One side of a robot's wrist is open, so that a fitter can reach the motors and their leads. This part closes it against paint mist.

Datum: the rear end of the wrist's flat side face, on its centre line; x forward, z up.

- Side face: a rounded trapezium, 133 mm long, 91 mm high at the rear and 67 mm at the front, with corner radii of 14 and 13 mm; the straight front edge cuts the front corners short.
- Opening in it: x = 7 to 126 mm, 68 mm high at the rear and 44 mm at the front.
- M4 threads at x = 20, z = ±39 and at x = 110, z = ±28.
- A 1 mm rubber gasket lies between and must be squeezed by about a fifth all round.
- Motors end 8 mm inside the face.
- The wrist works close to the goods, so nothing should stand out far.
- 300 a year.

Nothing inside stands out past the face, so the cover can be flat, which also keeps the wrist slim. It is laser cut from 5052 sheet.

The gasket sets the thickness. Only four screws press it, up to 91 mm apart, and the sheet between them has to keep the rubber squeezed. I take 3 mm: it is 3.4 times as stiff as 2 mm, and the plate still weighs under 100 g.

That isn't enough for a gasket of solid rubber. Squeezed by a fifth, it pushes back with about 0.8 MPa, which is 17 N per mm of length on the two long sides together, each 10.5 mm wide. The sheet, about 75 mm wide, would bow by 5 × 17 × 91⁴ / (384 × 70,000 × 169) = 1.3 mm, and the whole squeeze is only 0.2 mm, so midway between the screws most of it would be lost. I therefore ask the gasket's designer for 2 mm soft closed-cell NBR sponge in place of the 1 mm rubber, squeezed to 1.6 mm. Sponge this soft can't stop the screws, which would crush it flat, so each screw has a steel spacer round it, 1.6 mm long, 4.3 mm inside and 7 mm outside. The gasket needs 7 mm holes to take them, which leave at least 1.4 mm of sponge on either side. At 0.03 MPa or less the sheet bows by under 0.05 mm, out of a squeeze of 0.4 mm, and the M4 x 10 screws still hold in 5.4 mm of thread.

The outline follows the wrist's face but stays 0.3 mm inside it at the rear and more at the sides, so a small error in the casting doesn't leave a sharp edge standing out there. At the front the face is cut short, and ends at x = 132.6 to 133.1 mm. A plate that kept to the full rounded form would end at 134.7 mm and stand out by up to 2.1 mm, so its front edge lies 2.5 mm further back, at x = 132.2 mm. That is 0.4 to 0.9 mm inside the face and still covers 6.2 mm in front of the opening. I ask for the same front edge on the gasket. Four 4.5 mm holes take M4 button-head screws, whose low heads don't catch on the goods.

After cutting, the plate is deburred in the vibrator, so that paint covers its edges, and then painted.

The model, in build123d:

```python
"""Side cover. The brief's datum lies at x = 480, y = 0; y here is the brief's z. The plate's inner face is z = 0, and z points out of the wrist."""

import math
from functools import cache
from typing import NamedTuple
from build123d import *

X, Y, Z, O = Vector(1, 0, 0), Vector(0, 1, 0), Vector(0, 0, 1), Vector(0, 0, 0)
GASKET_GAP = 1.6  # for 2 mm sponge; steel spacers round the screws set it
PITCH = {3: 0.5, 4: 0.7, 5: 0.8, 6: 1, 8: 1.25, 10: 1.5, 12: 1.75, 16: 2}
TAP_DRILL = {3: 2.5, 4: 3.3, 5: 4.2, 6: 5, 8: 6.8, 10: 8.5, 12: 10.2, 16: 14}
CLEARANCE = {3: 3.4, 4: 4.5, 5: 5.5, 6: 6.6, 8: 9, 10: 11, 16: 18}
COUNTERBORE = {3: 6, 4: 8, 5: 9.5, 6: 11, 8: 15, 10: 18}
CAP_HEAD = {3: (5.5, 2.5), 4: (7, 3), 5: (8.5, 4), 6: (10, 5), 8: (13, 6), 10: (16, 8), 12: (18, 10), 16: (24, 14)}  # head, key
BUTTON_HEAD = {3: (5.7, 1.65, 2), 4: (7.6, 2.2, 2.5), 5: (9.5, 2.75, 3)}  # head, height, key
CAPTIVE_WASHER = (9, 0.8)  # across, thick: under the head of an M4 cap screw to ISO 10644


def frame(at, way, x=None):
    way = Vector(way)
    across = x or (Y if abs(way.normalized().X) > 0.9 else X)
    return Plane(at, across - way * across.dot(way) / way.dot(way), way)


def grid(xs, ys, zs):
    return [Vector(x, y, z) for x in xs for y in ys for z in zs]


def band(circles, grow=0):
    """The outline wrapped anticlockwise round circles (x, y, r); a negative r is a hollow bend."""
    rounds = [(Vector(x, y), r + grow) for x, y, r in circles]
    runs = []
    for (a, ra), (b, rb) in zip(rounds, rounds[1:] + rounds[:1]):
        out = (b - a).normalized().rotate(Axis.Z, -math.degrees(math.acos((ra - rb) / (b - a).length)))
        runs.append((a + out * ra, b + out * rb))
    edges = []
    for (p, q), (after, _) in zip(runs, runs[1:] + runs[:1]):
        edges += [Edge.make_line(p, q), Edge.make_tangent_arc(q, q - p, after)]
    return Face(Wire(edges))


def rod(at, way, d, length):
    return Solid.make_cylinder(d / 2, length, frame(at, way))


def spun(at, way, points, r=0):
    """A solid of revolution through points (radius, height), from the axis and back to it."""
    face = Face(Wire.make_polygon([(0, 0, points[0][1]), *((a, 0, h) for a, h in points), (0, 0, points[-1][1])]))
    if r:
        face = face.fillet_2d(r, [v for v in face.vertices() if v.X > 0])
    return Solid.revolve(face, 360, Axis.Z).moved(frame(at, way).location)


class Pocket(NamedTuple):
    """A pocket whose outline is wrapped round circles of the plane, which lies at its mouth."""
    plane: Plane
    way: Vector
    circles: list
    depth: float

    def outline(self, grow=0):
        return self.plane * band(self.circles, grow)

    def solids(self):
        return [Solid.extrude(self.outline(), -self.way * self.depth)]


class Holes(NamedTuple):
    """Holes from their mouths. end: point, flat or through. tap: the thread's size, to the depth given as thread."""
    at: list
    way: Vector
    d: float
    depth: float
    end: str = "through"
    tap: int = 0
    thread: float = 0
    pitch: float = 0
    reamed: bool = False

    def from_behind(self):
        return self._replace(at=[Vector(p) - self.way * self.depth for p in self.at], way=-self.way)

    def solids(self):
        r = self.d / 2
        steps = [(r, -self.depth), (r, 0)]
        if self.tap:
            core = [(r, -self.depth), (r, -self.thread)] if self.thread < self.depth else []
            steps = [*core, (self.tap / 2, -self.thread), (self.tap / 2, 0)]
        if self.end == "point":
            steps = [(0.01, -self.depth - 0.6 * r), *steps]
        return [spun(p, self.way, steps) for p in self.at]


class Bolts(NamedTuple):
    """Screws across a joint face: at lies on it, way points to the heads, grip is what they clamp."""
    at: list
    way: Vector
    size: int
    length: float
    grip: float
    kind: str = "ISO4762"

    def on(self, place):
        return self._replace(at=[(place * Pos(p)).position for p in self.at], way=(place * Pos(self.way)).position - place.position)

    def lifted(self, height):
        return [Vector(p) + self.way * height for p in self.at]

    def tapped(self, through=0, under=0):
        pitch = PITCH[self.size]
        thread = through or math.ceil(self.length - self.grip + 1.5 * pitch)
        depth = through or math.ceil(thread + 2 * pitch)
        return Holes(self.lifted(-under), self.way, TAP_DRILL[self.size], depth, "through" if through else "point", self.size, thread, pitch)

    def clear(self, from_face=False, over=0):
        if from_face:
            return Holes(self.lifted(over), -self.way, CLEARANCE[self.size], self.grip - over)
        return Holes(self.lifted(self.grip), self.way, CLEARANCE[self.size], self.grip - over)

    def sunk(self, depth, d=0):
        return Holes(self.lifted(self.grip + depth), self.way, d or COUNTERBORE[self.size], depth, "flat")

    def scallops(self, plane, centre, width, depth):
        """Grooves for the heads, open away from the centre."""
        spots = [plane.to_local_coords(Vector(p)) for p in self.at]
        outs = [p + Vector(p.X - centre[0], p.Y - centre[1]).normalized() * width for p in spots]
        mouth = plane.offset(plane.to_local_coords(self.lifted(self.grip + depth)[0]).Z)
        return [Pocket(mouth, self.way, [(p.X, p.Y, width / 2), (q.X, q.Y, width / 2)], depth) for p, q in zip(spots, outs)]

    def screws(self):
        screw = make_screw(self.kind, self.size, self.length)
        return [frame(p, self.way).location * screw for p in self.lifted(self.grip)]


BODY_X = 480
BODY_FAR = -58
FAR_SIDE = [(602, -19, 13), (602, 19, 13), (BODY_X + 14, 31, 14), (BODY_X + 14, -31, 14)]
SIDE_COVER_T = 3
SIDE_COVER_BOLTS = Bolts(grid([500], [BODY_FAR], (-39, 39)) + grid([590], [BODY_FAR], (-28, 28)), -Y, 4, 10, SIDE_COVER_T + GASKET_GAP, "ISO7380")


def hexagon(across, z, depth):
    points = [Vector(across / math.sqrt(3), 0, z).rotate(Axis.Z, 60 * k) for k in range(6)]
    return Solid.extrude(Face(Wire.make_polygon(points)), -Z * depth)


@cache
def make_screw(kind, size, length):
    r, tip = size / 2, min(0.12 * size, 0.6)
    if kind in ("ISO4762", "ISO10644"):
        (head, key), top = CAP_HEAD[size], size
        crown = [(r, 0), (head / 2, 0), (head / 2, 0.9 * top), (head / 2 - 0.1 * top, top)]
    elif kind == "ISO7380":
        head, top, key = BUTTON_HEAD[size]
        crown = [(r, 0), (head / 2, 0), (head / 2, 0.15 * top), (0.45 * head, 0.4 * top), (0.21 * head, top)]
    else:
        top, key, crown = 0, size / 2, [(r, 0)]
    with BuildPart() as part:
        add(spun(O, Z, [(r - tip, -length), (r, tip - length), *crown]))
        add(hexagon(key, top, 0.55 * (top or size * 0.8)), mode=Mode.SUBTRACT)
        if kind == "ISO10644":
            add(rod(O, -Z, *CAPTIVE_WASHER))
    return part.part


outline = [(599.5, -19.3, 13), (599.5, 19.3, 13), *FAR_SIDE[2:]]  # the front edge lies 2.5 further back, as the casting is cut short there; the sides keep their lines
opening = None
bolts = SIDE_COVER_BOLTS
thickness = SIDE_COVER_T

with BuildPart() as part:
    with BuildSketch():
        add(band(outline, -0.3))
        if opening:
            add(band(opening), mode=Mode.SUBTRACT)
        with Locations(*[(p.X, p.Z) for p in bolts.at]):
            Circle(CLEARANCE[bolts.size] / 2, mode=Mode.SUBTRACT)
    extrude(amount=thickness)

result = part.part
```
